Each cable terminal of our 80 A meter has a fixed copper tongue inside a steel cage. Two screws, threaded through the cage's roof, push on the tongue and so pull the cage and cable up against it. Design that screw.

Measure from the tongue's upper face. The cage's roof is 4 mm thick with M5 threads. It sits from 0.1 to 4.1 mm when wide open, and from 8.4 to 12.4 mm when shut. A plastic block above has a 5.4 mm hole, and at 15.8 mm a seat in an 8.6 mm counterbore; this seat should take the thrust of the screwdriver. The two screws stand 10 mm apart.

Fitters use a PH2 or a flat blade and tighten to 2 N m. The terminals sit under a cover, in sheltered outdoor air. With eight screws a meter, we need 1.6 million a year.

The screw works in compression: its tip stands on the copper while the cage climbs its thread. At 2 N m it pushes with about 2 / (0.2 x 0.005) = 2,000 N. Over the 14.2 mm² of an M5 thread that is 140 MPa, far below the 580 MPa proof stress of class 8.8.

I choose 23MnB4, cold headed, thread rolled, hardened and nickel plated, as suits 1.6 million a year.

The length under the head is 16 mm. The tip thus meets the tongue with the head 0.2 mm above its seat, so under a hard push on the screwdriver the tongue gives by 0.2 mm at most before the plastic takes the load. Thread runs from the tip to 14.5 mm, so the shut cage, whose roof ends at 12.4, still has 2.1 mm in hand. Above it a 4.5 mm neck leaves room for the thread to run out.

The head is 8.2 mm wide, 0.2 mm clear of its counterbore all round, and 4 mm high. It has a cross recess 2.8 mm deep and a 1.2 mm slot.

The part in FreeCAD (millimetres):

```python
"""Terminal screw, head up. Z = 0 is the underside of the head, 16 mm above the tongue's upper face."""

import FreeCAD as App
import Part
from FreeCAD import Vector

RECESS_L, RECESS_W, RECESS_DEEP, RECESS_CONE, DRIVE_SLOT = 5, 1, 2.8, (3.4, 1.8), (1.2, 1.5)  # for an ISO 8764 PH2 bit or a flat blade
SCREW_M = 5
SCREW_L = 16
SCREW_HEAD_D = 8.2
SCREW_HEAD_H = 4
SCREW_CROWN = 2.2
SCREW_NECK = (4.5, 1.5)


def block(length, width, start, end):
    """A box centred on the Z axis, from start up to end."""
    return Part.makeBox(length, width, end - start, Vector(-length / 2, -width / 2, start))


def screw_head(d, h, crown):
    head = Part.makeCylinder(d / 2, h)
    rim = [e for e in head.Edges if abs(e.CenterOfMass.z - h) < 1e-4]
    head = head.makeFillet(crown, rim)

    floor = h - RECESS_DEEP
    recess = block(RECESS_L, RECESS_W, floor, h).multiFuse([
        block(RECESS_W, RECESS_L, floor, h),
        Part.makeCone(RECESS_CONE[1] / 2, RECESS_CONE[0] / 2, RECESS_DEEP, Vector(0, 0, floor)),
        block(d + 1, DRIVE_SLOT[0], h - DRIVE_SLOT[1], h),
    ]).removeSplitter()
    return head.cut(recess)


head = screw_head(SCREW_HEAD_D, SCREW_HEAD_H, SCREW_CROWN)
neck = Part.makeCylinder(SCREW_NECK[0] / 2, SCREW_NECK[1], Vector(0, 0, -SCREW_NECK[1]))
shank = Part.makeCylinder(SCREW_M / 2, SCREW_L - SCREW_NECK[1], Vector(0, 0, -SCREW_L))

result = head.multiFuse([neck, shank]).removeSplitter()
Part.show(result)
```
